Background: a mixer tap's lever rocks a stem, and the stem's round end must slide a ceramic disc to open the water. The carrier links the two. Heights are from the cartridge's seat; X is the slide's direction.

1. Disc: 17.6 mm across, top at 12.3. Two notches in its top, 4.4 mm wide in X and 2 deep, run from Y ±5.8 to the rim.
2. Stem end: 5 mm round, 7 mm wide in Y, centre at 15.5 to 15.7; it moves 3.5 mm in X.
3. Guide: a channel 12.2 mm wide between rails whose undersides are at 14.3; its roof is at 17.
4. The stack is pressed against the rails with 150 N.
5. Drag is up to 60 N in use, and 370 N if lime locks the disc.
6. Bore round it: 22 mm. Greased, 70 °C, damp.
7. Quantity: 40,000 a year.

The locked disc sets the material: 370 N through a piece 6 mm high, in damp heat. PPS-GF40 is stiff and hardly swells, so the sliding fit stays as moulded.

A 2 mm plate of the disc's own 17.6 mm diameter spreads the 150 N over it and runs under the rails. On it a 13 x 12 mm tongue slides in the channel with 0.2 mm of play, and stops 0.4 mm short of the roof.

Two dogs, 4.2 x 2.6 mm and 1.7 mm deep, drop into the disc's notches. When locked they bear 370 / (2 × 2.6 × 1.7) = 42 MPa. The stem's end works in a straight-through socket, 5.2 x 7.4 mm, with 0.2 mm of play along the slide. It touches the wall along a line, so local pressure there is high; this is the place to watch in a sample test.

The mould parts at the disc's face, with tongue and dogs on opposite sides.

The part in CadQuery (millimetres):

```python
"""Carrier."""

import cadquery as cq

PLAY, DRAFT = 0.2, 0.6  # of moulded pieces
MOVING_TOP = 12.3
RAIL_UNDER = 14.3
ROTOR_UNDER = 17
DISC_D = 17.6
TONGUE = (13, 12)
DOG = (4.2, 2.6)
DOG_Y = 7.2
STEM_T = 7
BALL_D = 5


# Slides between the rotor's rails and takes the moving disc with it
tongue = (
    cq.Workplane("XY", origin=(0, 0, RAIL_UNDER))
    .rect(*TONGUE)
    .extrude(ROTOR_UNDER - RAIL_UNDER - 2 * PLAY)
    .edges("|Z")
    .fillet(1)
)
dogs = (
    cq.Workplane("XY", origin=(0, 0, MOVING_TOP))
    .pushPoints([(0, -DOG_Y), (0, DOG_Y)])
    .rect(*DOG)
    .extrude(-1.7)
)
carrier = (
    cq.Workplane("XY", origin=(0, 0, MOVING_TOP))
    .circle(DISC_D / 2)
    .extrude(RAIL_UNDER - MOVING_TOP)
    .union(tongue)
    .union(dogs)
)
socket = (  # socket for the stem's round end
    cq.Workplane("XY", origin=(0, 0, ROTOR_UNDER))
    .rect(BALL_D + PLAY, STEM_T + 2 * PLAY)
    .extrude(MOVING_TOP - ROTOR_UNDER, taper=DRAFT)
)

result = carrier.cut(socket)
```
